This part holds the wound stator of a robot servo motor and bolts the motor to a gear case. Stations in mm run rearward from its front face; y is up.

- Gear case: flat face, 104 opening, four M8 on a 136 circle at 45°, shifting 1 mm; O-ring 115 × 2.5 between.
- Nose, on the front face: spigot 79 × 6.5, four M5 on an 89 circle at 45° reaching 9 in, 3 mm dowel at (44.5, 0). The spigot carries an O-ring 76 × 1.5 against the oil; behind it a brake 78 across reaches station 21.
- Stator pack: 94.1 across, 31 to 91; windings 88 across, 20 to 105; M4 set screw from below at 61.
- Rear housing at 105: spigot 97 × 2.5, four M4 at (±25.5, ±46.5) reaching 9 in, 3 mm dowel at (−17, 48.8).
- Two 1.2 mm leads pass the pack below, at x = 15.

Peak: 13.5 N·m, and 2,100 N sideways 73.5 ahead. No fan; oil in front. Flange within 145 square. 2,000 a year.

The stator's heat must reach the gear case through this part, so it is aluminium. A356 is poured in a permanent mould because the 11 mm flange must be sound under its O-ring groove.

The groove is 1.9 deep, which squeezes the 2.5 cord by 24 %. Holes of 10 give the M8 screws their 1 mm of shift. Their chamfers open them to 11, so a 13 head that is shifted by 1 mm has no seat left on one side: each screw needs a steel washer 16 across under its head. The front ring is only 8 thick, so bosses run back to station 16 and keep the M5 threads blind.

Flat pads above and below put the rear M4 threads outside the 97 spigot. The lower pad also holds the lead channel, with 3 mm of metal left under it, and the set screw.

The bore of 94 grips the pack by 0.1. Aluminium outgrows steel by 0.001 per kelvin here, so the set screw keys the pack as well. An undercut lets the pack lie on its shoulder. The 79 and 94 bores are turned in one chucking to keep the rotor central.

The model, in CadQuery:

```python
"""Stator housing."""

import math
import cadquery as cq

POURED_STOCK = 1.1
PITCH = {3: 0.5, 4: 0.7, 5: 0.8}  # ISO 261 coarse threads
DOWEL_D = 3
DOWEL_SET = 4.5
FLANGE, FLANGE_CORNERS, FLANGE_T, FLANGE_DRAFT = 130, 152, 11, 1.5
MOUNT_CIRCLE, MOUNT_HOLE, MOUNT_CHAMFER = 136, 10, 0.5  # four M8 screws, with room to set the backlash
FACE_GROOVE_ID, FACE_GROOVE_OD, FACE_GROOVE_DEEP = 113, 121, 1.9  # for an O-ring 115 x 2.5
EDGE_BREAK, GROOVE_BREAK = 0.4, 0.2  # round the two turned faces, and on the lips of the groove
BODY_D, SEAM, BODY_DRAFT = 102, 105, 0.6
PAD_W, PAD_H, PAD_R, PAD_FILLET = 60, 104, 4.5, 0.8  # the flat pads above and below
CORE_DRAFT = 1
FRONT_RING, BOLT_BOSS_D, BOLT_BOSS_END = 8, 9.6, 16  # inner ring and bosses behind the flange
REGISTER_D, REGISTER_L = 97, 2.5  # centres the rear housing
CHANNEL_X, CHANNEL_W, CHANNEL_FLOOR = 15, 10, -49  # way of the brake leads in the lower pad
LUG_X = 25.5
LUG_Y = 46.5
REAR_DOWEL = (-17, 48.8)
SEAT_RELIEF = 2  # undercut at the stator's shoulder
SCREW_CIRCLE = 89
BOLT_ANGLES = (45, 135, 225, 315)
NOSE_DOWEL = (SCREW_CIRCLE / 2, 0)
SPIGOT_D = 79
SHEETS = 120
SHEET_T = 0.5
STACK_AT = 31
STATOR_D = 94
STACK = SHEETS * SHEET_T
STACK_MIDDLE = STACK_AT + STACK / 2
BOLT_TAP = (5, 10.5, 12.5)
LUG_TAP = (4, 10.5, 12.5)


def lean(angle, length):
    """How far a face with that draft moves over the length."""
    return length * math.tan(math.radians(angle))


def polar(circle, angle):
    return circle / 2 * math.cos(math.radians(angle)), circle / 2 * math.sin(math.radians(angle))


def on_circle(circle, angles):
    return [polar(circle, a) for a in angles]


def turned(rows):
    """Solid turned about Z from the (diameter, station) corners of its closed outline."""
    outline = [(d / 2, station) for d, station in rows]
    return cq.Workplane("XZ").polyline(outline).close().revolve(360, (0, 0, 0), (0, 1, 0))


def drill_point(d):
    return d / 2 / math.tan(math.radians(59))


def drilled(d, depth):
    """A blind hole that goes up from z = 0."""
    return turned([(0, 0), (d, 0), (d, depth), (0, depth + drill_point(d))])


def tapped(thread, depth, drill_depth):
    core = thread - PITCH[thread]
    return turned([(0, 0), (thread, 0), (thread, depth), (core, depth), (core, drill_depth), (0, drill_depth + drill_point(core))])


def holes(hole, spots, station, way=1):
    """Holes of one kind at the spots, from that station rearward (1) or forward (-1)."""
    if way < 0:
        hole = hole.rotate((0, 0, 0), (1, 0, 0), 180)
    shape = hole.val()
    return cq.Workplane("XY", origin=(0, 0, station)).pushPoints(spots).eachpoint(lambda loc: shape.moved(loc))


MOUNT_SPOTS = on_circle(MOUNT_CIRCLE, BOLT_ANGLES)
BOLT_SPOTS = on_circle(SCREW_CIRCLE, BOLT_ANGLES)
LUG_SPOTS = [(sx * LUG_X, sy * LUG_Y) for sx, sy in ((1, 1), (-1, 1), (-1, -1), (1, -1))]
FRONT_BORE = [(SPIGOT_D + 1, 0), (SPIGOT_D, 1.4), (SPIGOT_D, FRONT_RING + 0.5)]
STATOR_SEAT = [(STATOR_D + 0.6, STACK_AT), (STATOR_D + 0.6, STACK_AT + 0.8), (STATOR_D, STACK_AT + SEAT_RELIEF), (STATOR_D, SEAM - REGISTER_L - 1.5),
               (STATOR_D + 0.8, SEAM - REGISTER_L - 0.5), (REGISTER_D, SEAM - REGISTER_L - 0.5), (REGISTER_D, SEAM - 0.4), (REGISTER_D + 0.8, SEAM)]


def stator_housing_casting():
    length = SEAM + POURED_STOCK - FLANGE_T
    root = lean(BODY_DRAFT, SEAM - FLANGE_T)
    body = (
        cq.Sketch()
        .rect(PAD_W + 2 * root, PAD_H + 2 * root)
        .vertices()
        .fillet(PAD_R + root)
        .reset()
        .circle(BODY_D / 2 + root)
        .clean()
        # the four inner corners between barrel and pads
        .vertices(cq.selectors.BoxSelector((-40, -45, -1), (40, 45, 1)))
        .fillet(PAD_FILLET)
        .reset()
    )
    flange = (
        cq.Sketch()
        .rect(FLANGE, FLANGE)
        .circle(FLANGE_CORNERS / 2, mode="i")
        .vertices()
        .fillet(3)
        .reset()
    )
    casting = (
        cq.Workplane("XY", origin=(0, 0, FLANGE_T))
        .placeSketch(body)
        .extrude(length, taper=BODY_DRAFT)
        .union(
            cq.Workplane("XY", origin=(0, 0, -POURED_STOCK))
            .placeSketch(flange)
            .extrude(FLANGE_T + POURED_STOCK, taper=FLANGE_DRAFT)
        )
        .edges(cq.selectors.BoxSelector((-60, -60, FLANGE_T - 0.01), (60, 60, FLANGE_T + 0.01), boundingbox=True))
        .fillet(1.5)
    )

    # the core: stator room, lead channel and front bore, drawn out rearward
    mouth = SEAM + POURED_STOCK
    room = (
        cq.Workplane("YX", origin=(0, 0, mouth))
        .circle(STATOR_D / 2 - POURED_STOCK)
        .extrude(mouth - FRONT_RING, taper=CORE_DRAFT)
    )
    channel = (
        cq.Workplane("YX", origin=(CHANNEL_X, CHANNEL_FLOOR + 7, mouth))
        .placeSketch(cq.Sketch().rect(14, CHANNEL_W).vertices().fillet(2.5).reset())
        .extrude(mouth - FRONT_RING, taper=CORE_DRAFT)
    )
    bore = (
        cq.Workplane("YX", origin=(0, 0, FRONT_RING))
        .circle(SPIGOT_D / 2 - POURED_STOCK)
        .extrude(FRONT_RING + POURED_STOCK, taper=3)
    )
    bosses = (
        cq.Workplane("XY", origin=(0, 0, FRONT_RING))
        .pushPoints(BOLT_SPOTS)
        .circle(BOLT_BOSS_D / 2)
        .extrude(BOLT_BOSS_END - FRONT_RING, taper=3)
    )
    mounts = (
        cq.Workplane("YX", origin=(0, 0, FLANGE_T))
        .pushPoints(MOUNT_SPOTS)
        .circle(MOUNT_HOLE / 2 - 1)
        .extrude(FLANGE_T + POURED_STOCK, taper=3)
    )
    return (
        casting.cut(room)
        .edges(cq.selectors.BoxSelector((-50, -50, FRONT_RING - 0.01), (50, 50, FRONT_RING + 0.01)))
        .fillet(1.5)
        .cut(channel)
        .cut(bore)
        .union(bosses)
        .cut(mounts)
    )


def make_stator_housing():
    housing = stator_housing_casting().intersect(
        cq.Workplane("XY").box(2 * FLANGE, 2 * FLANGE, SEAM, centered=(True, True, False))
    )
    outlines = housing.faces("<Z").val().outerWire().Edges() + housing.faces(">Z").val().outerWire().Edges()
    housing = housing.newObject(outlines).chamfer(EDGE_BREAK)

    front_bore = turned([(0, 0), *FRONT_BORE, (0, FRONT_BORE[-1][1])])
    stator_seat = turned([(0, STACK_AT), *STATOR_SEAT, (0, SEAM)])
    face_groove = turned([
        (FACE_GROOVE_ID - 2 * GROOVE_BREAK, 0),
        (FACE_GROOVE_ID, GROOVE_BREAK),
        (FACE_GROOVE_ID, FACE_GROOVE_DEEP),
        (FACE_GROOVE_OD, FACE_GROOVE_DEEP),
        (FACE_GROOVE_OD, GROOVE_BREAK),
        (FACE_GROOVE_OD + 2 * GROOVE_BREAK, 0),
    ])
    mount_hole = turned([
        (0, 0),
        (MOUNT_HOLE + 2 * MOUNT_CHAMFER, 0),
        (MOUNT_HOLE, MOUNT_CHAMFER),
        (MOUNT_HOLE, FLANGE_T - MOUNT_CHAMFER),
        (MOUNT_HOLE + 2 * MOUNT_CHAMFER, FLANGE_T),
        (0, FLANGE_T),
    ])
    dowel_hole = drilled(DOWEL_D, DOWEL_SET + 0.8)
    pad_hole = cq.Workplane("XZ", origin=(0, 0, STACK_MIDDLE)).circle(4 / 2).extrude(PAD_H)

    return (
        housing.cut(front_bore)
        .cut(stator_seat)
        .cut(face_groove)
        .cut(holes(mount_hole, MOUNT_SPOTS, 0))
        .cut(holes(tapped(*BOLT_TAP), BOLT_SPOTS, 0))
        .cut(holes(tapped(*LUG_TAP), LUG_SPOTS, SEAM, -1))
        .cut(holes(dowel_hole, [NOSE_DOWEL], 0))
        .cut(holes(dowel_hole, [REAR_DOWEL], SEAM, -1))
        .cut(pad_hole)
    )


result = make_stator_housing()
```
